The piston of a small double-acting air cylinder, bore 16 mm, supply up to 0.7 MPa. Datum: the face that clamps a ring against the rod's shoulder.

- From that face a 6.15 mm spigot on the rod reaches 2.3 mm into the piston, and an M6 stud reaches 12.8 mm.
- It carries a bought two-way seal, 16 x 11 x 2 mm.
- The rod runs in its own bearing, which guides the piston too. With all plays added, the piston may stand 0.17 mm off centre, and it must not rub on the bore.
- No air may leak past along the thread.
- There are 22.5 mm from the datum to the cylinder's end cap when the rod is fully in.
- Loads: 141 N from the air, 550 N pull on the stud at a hard stop.
- It must tighten with an ordinary tool. 6,000 a year.

Since the rod's bearing guides it, the piston needs no bearing surface of its own. I make the lands 15.6 mm across, 0.2 mm off the bore all round, which covers the 0.17 mm of summed play. That spares a wear ring.

It is turned from 6061-T6, light for a part that stops hard, and anodised. Lands, seal groove, pilot and thread are cut in one chucking, so the seal runs true to the rod. The groove has an 11 mm root and is 2.5 mm wide for the 2 mm seal; 2.5 mm of wall remains to the thread.

The hole is blind, so no air can pass along the thread. A 6.2 mm pilot, 4 mm deep, takes the spigot before the M6 thread starts. A 10 mm hexagon on the back, 5 mm high, takes a socket. The whole piston is 19 mm long and leaves 3.5 mm to the end cap.

The model, in CadQuery:

```python
"""Piston. Origin: the face that clamps the ring against the rod's shoulder. A socket on the hexagon tightens it."""

import math

import cadquery as cq

EDGE = 0.3  # broken edges
PITCH = {3: 0.5, 4: 0.7, 5: 0.8, 6: 1, 10: 1}
THREAD_MOUTH = 0.4
SEAT_D = 17
PISTON_D, PISTON_L = 15.6, 14  # the rod's bearing and the seal carry it, and its lands stay clear of the bore
PISTON_PILOT, PISTON_THREAD, PISTON_HEX, PISTON_HEX_L = 4, 14.5, 10, 5
PISTON_GROOVE_D = 11
PISTON_GROOVE_W = 2.5
PISTON_GROOVE = (PISTON_L - PISTON_GROOVE_W) / 2
STUD_D = 6
SPIGOT_D = 6.2


def drill_depth(d, thread):
    """How deep the tap drill goes for a blind thread."""
    return thread + 1.5 * PITCH[d]


def ring_groove(start, width, root_d):
    """The ring to cut for a groove round a piece that stands on z."""
    return cq.Workplane("XY").workplane(offset=start).circle(SEAT_D / 2).circle(root_d / 2).extrude(width)


def hexagon(across_flats, height, z=0):
    """A hexagonal prism with corners on the x axis."""
    across_corners = across_flats / math.cos(math.pi / 6)
    return cq.Workplane("XY", origin=(0, 0, z)).polygon(6, across_corners).extrude(height)


piston = (
    cq.Workplane("XY")
    .circle(PISTON_D / 2)
    .extrude(PISTON_L)
    .edges("%CIRCLE")
    .chamfer(EDGE)
    .cut(ring_groove(PISTON_GROOVE, PISTON_GROOVE_W, PISTON_GROOVE_D))
    .union(hexagon(PISTON_HEX, PISTON_HEX_L, PISTON_L))
    .faces(">Z")
    .edges()
    .chamfer(EDGE)
)
# blind, so that no air passes along the thread
piston = (
    piston.faces("<Z")
    .workplane(origin=(0, 0, 0))
    .cskHole(STUD_D, STUD_D + 2 * THREAD_MOUTH, 90, PISTON_THREAD)
    .faces("<Z")
    .workplane(origin=(0, 0, 0))
    .hole(STUD_D - PITCH[STUD_D], drill_depth(STUD_D, PISTON_THREAD))
    .faces("<Z")
    .workplane(origin=(0, 0, 0))
    .hole(SPIGOT_D, PISTON_PILOT)
)

result = piston
```
